Inside a hollow elbow spindle, a brake signal has to travel up the middle while supply air at 7 bar flows down round it. Design the inner pipe. Distances count down from the spindle's upper tip: an 8.1 mm hole runs to 56 mm, then the bore widens to 20 mm or more. A fitting below has an 8 mm seat for the pipe that starts at 272 mm, and its signal outlet opens from 283 mm on. The pipe turns with the spindle and carries no outside load. The air may bring some moisture, and nobody can reach the pipe without taking the fitting off.

Both ends call for an 8 mm outside diameter, so the wall, the length and the material are left to choose. Precision tube with a 1 mm wall leaves a 6 mm bore for the signal. Seven bar from outside stresses that wall by only about 3 MPa. Stainless steel doesn't rust in damp air, which matters in a place that is hard to inspect.

The length is 276 mm with the top flush at the spindle's tip. That puts the lower end 4 mm into the fitting's seat and leaves about 7 mm before the signal outlet. The upper 56 mm is glued into the spindle, which keeps the two air ways apart there, as the fitting's seat does below, so the tube needs no thread, groove or collar. It is sawn square and used without a coating.

The part in build123d (millimetres):

```python
"""Signal lance. Carries the brake signal up the elbow's axis.

z = 0 is the lower end, in the fitting's seat, and z points up; the spindle's tip is at z = 276.
"""

from build123d import *

LANCE_D, LANCE_WALL, LANCE_L = 8, 1, 276
Z = Vector(0, 0, 1)


def at(x, y, z, way=Z, side=None):
    """A place whose z points along way and whose x points along side."""
    return Location(Plane((x, y, z), x_dir=side, z_dir=way))


def boss(d, start, way, length, mode=Mode.ADD):
    with Locations(at(*start, way)):
        Cylinder(d / 2, length, align=(Align.CENTER, Align.CENTER, Align.MIN), mode=mode)


def hole(d, start, way, length):
    boss(d, start, way, length, Mode.SUBTRACT)


bore = LANCE_D - 2 * LANCE_WALL
outside = LANCE_D
length = LANCE_L

with BuildPart() as part:
    boss(outside, (0, 0, 0), Z, length)
    if bore:
        hole(bore, (0, 0, 0), Z, length)

result = part.part
```
